Pipe couplings on the back of a vertical aluminium panel may weep coolant or water. A pan below would catch it, but a frame rail lies in the way. Design something that leads the drips past the rail and into the pan.

Heights are from the top of the rail, depths from the panel's back face. The rail reaches 33 mm deep. The inner face of the pan's rim is 40 mm deep, more than half a metre lower. The lowest coupling's flange ends 64 mm up. Frame posts stand 698 mm apart, and couplings are spread over most of that width.

Nothing may run down behind your part. It carries only liquid, from −20 to +80 °C. The panel is removed for service, and the part goes with it. 40 a year.

A sloping shelf fixed to the panel does this with one bend. It is 1.5 mm 5052 aluminium, the panel's own metal, so the two expand together and it needs no paint.

The upright flange is 22 mm high and is bedded on the panel in adhesive sealant, which shuts the gap behind it without holes. The bend lies 36 mm above the rail, so the flange ends at 58 mm, 6 mm under the lowest coupling.

From the bend the shelf falls at 30° and reaches 51 mm from the panel. Its edge is therefore about 10 mm inside the pan's rim, and drops fall clear. Where it crosses the rail's inner edge it is still about 17 mm above it.

At 690 mm long it leaves 4 mm to each post, so the panel can go on and off with the lip in place.

CAD program (FreeCAD, mm):

```python
"""Drip lip. Leads what leaks at the couplings over the frame rail into the pan; the origin lies on the back of the panel, at the bend."""

import math
import FreeCAD as App
import Part
from FreeCAD import Vector

WIDTH = 762
TUBE = 32
Y_OUT = WIDTH / 2
Y_IN = Y_OUT - TUBE
LIP_FLANGE = 22
LIP_REACH = 50
LIP_SLOPE = 30
LIP_T = 1.5
LIP_END_GAP = 4


def folded(thickness, start, corner, end):
    """The section of a sheet whose middle runs through the corners, bent to an inside radius of one thickness."""
    radius = 1.5 * thickness
    u = (start - corner).normalize()
    v = (end - corner).normalize()
    half_angle = u.getAngle(v) / 2
    inward = (u + v).normalize()
    centre = corner + inward * (radius / math.sin(half_angle))

    # ends of the bend on the middle line, and half the thickness towards the inside there
    a = corner + u * (radius / math.tan(half_angle))
    b = corner + v * (radius / math.tan(half_angle))
    p = (centre - a).normalize() * (thickness / 2)
    q = (centre - b).normalize() * (thickness / 2)
    outer_mid = centre - inward * (radius + thickness / 2)
    inner_mid = centre - inward * (radius - thickness / 2)

    edges = [
        Part.LineSegment(start - p, a - p).toShape(),
        Part.Arc(a - p, outer_mid, b - q).toShape(),
        Part.LineSegment(b - q, end - q).toShape(),
        Part.LineSegment(end - q, end + q).toShape(),
        Part.LineSegment(end + q, b + q).toShape(),
        Part.Arc(b + q, inner_mid, a + p).toShape(),
        Part.LineSegment(a + p, start + p).toShape(),
        Part.LineSegment(start + p, start - p).toShape(),
    ]
    return Part.Face(Part.Wire(edges))


drop = LIP_REACH * math.tan(math.radians(LIP_SLOPE))
y_end = Y_IN - LIP_END_GAP
section = folded(
    LIP_T,
    Vector(LIP_T / 2, y_end, LIP_FLANGE),
    Vector(LIP_T / 2, y_end, 0),
    Vector(LIP_T / 2 + LIP_REACH, y_end, -drop),
)
lip = section.extrude(Vector(0, -2 * y_end, 0))

result = lip
Part.show(result)
```
